Two plastic covers of an actuator meet at a lapped seam, and this seal makes it tight to IP54.

- The lower cover has an upright tongue 1.1 mm thick all round its edge, interrupted for 26.3 mm where a cable block passes. In the middle of the tail it curls inward round a post, and is 1.0 mm thick there.
- With the covers closed, 1.6 mm of height is left between the tongue's top and the upper cover.
- The upper cover's wall stands 0.1 mm outside the tongue. The inner side is open.
- The covers are pressed together once, between riveted plates, and never reopened.
- Thin plastic walls carry the closing force, so it must stay low.
- -20 to 50 °C; 60,000 a year; no loose seal to thread in by hand.

A loose cord on a 1.1 mm edge would slip off during assembly, so the seal is a TPE bead, moulded onto the tongue as a second shot in the lower cover's tool.

It is as wide as the tongue and 2 mm high. Closing the covers to 1.6 mm squeezes it by 0.4 mm, or 20%. That takes up unevenness along the seam, and a soft grade of about 30 Shore A keeps the force on the walls low.

Rubber changes shape but not volume, so the squeezed bead needs somewhere to go. Outside it has only 0.1 mm; it bulges into the open inner side. The bead stops where the tongue stops, on both sides of the cable block, which needs a seal of its own.

CAD program (CadQuery, mm):

```python
"""Seam seal."""

import cadquery as cq

Z_SEAM = 36
NOSE_X, NOSE_CORNER, FLANK_X = -31.8, (-27.3, 41), 16.3
HALF_WIDTH, TAIL_CORNER_X, TAIL = 49, 159, (161, 41)
NOSE_R = 5
FLANK_R = 20
TAIL_R = 4
WALL = 2.7
RECESS_PLAY = 0.15
LAP_H = 1.2
LAP_T = 1.1
NOTCH_R, NOTCH_THINNING = 4.7, 0.9  # the tail wall curls round the rear post
SEAM_SEAL = (2, 1.6)
HOLLOW_POSTS = [(27, 40), (27, -40), (162, 0)]
CABLE_Y = 30
BLOCK_X, BLOCK_W = (145, 170), 26


def level(z):
    return cq.Workplane("XY", origin=(0, 0, z))


def corners(body, *xs):
    """The body's upright edges at these x positions, on both sides."""
    return body.edges("|Z").filter(lambda e: any(abs(e.Center().x - x) < 0.01 for x in xs))


def shell_plan():
    """The outline of both shells at the seam, as a plate below the seal's foot."""
    plan = (
        level(Z_SEAM + LAP_H)
        .moveTo(NOSE_CORNER[0], -NOSE_CORNER[1])
        .threePointArc((NOSE_X, 0), NOSE_CORNER)
        .lineTo(FLANK_X, HALF_WIDTH)
        .lineTo(TAIL_CORNER_X, HALF_WIDTH)
        .lineTo(TAIL[0], TAIL[1])
        .lineTo(TAIL[0], -TAIL[1])
        .lineTo(TAIL_CORNER_X, -HALF_WIDTH)
        .lineTo(FLANK_X, -HALF_WIDTH)
        .close()
        .extrude(-SEAM_SEAL[0])
    )
    plan = corners(plan, NOSE_CORNER[0]).fillet(NOSE_R)
    plan = corners(plan, FLANK_X).fillet(FLANK_R)
    return corners(plan, TAIL_CORNER_X, TAIL[0]).fillet(TAIL_R)


def notched_plan(inset):
    post = (
        level(Z_SEAM + LAP_H)
        .center(*HOLLOW_POSTS[-1])
        .circle(NOTCH_R + NOTCH_THINNING * inset)
        .extrude(SEAM_SEAL[0])
    )
    return (
        shell_plan()
        .faces(">Z")
        .wires()
        .toPending()
        .offset2D(-inset)
        .extrude(SEAM_SEAL[0], combine=False)
        .cut(post)
    )


def block_gap(play):
    """The room that the shells leave for the cable block."""
    length = BLOCK_X[1] - BLOCK_X[0]
    return (
        level(Z_SEAM + LAP_H)
        .center(BLOCK_X[0] - play + length / 2, CABLE_Y)
        .rect(length, BLOCK_W + 2 * play)
        .extrude(SEAM_SEAL[0])
    )


# the seal follows the lapped seam's tongue; it runs all round, from one side of the cable block to the other
result = notched_plan(WALL - LAP_T).cut(notched_plan(WALL)).cut(block_gap(RECESS_PLAY))
```
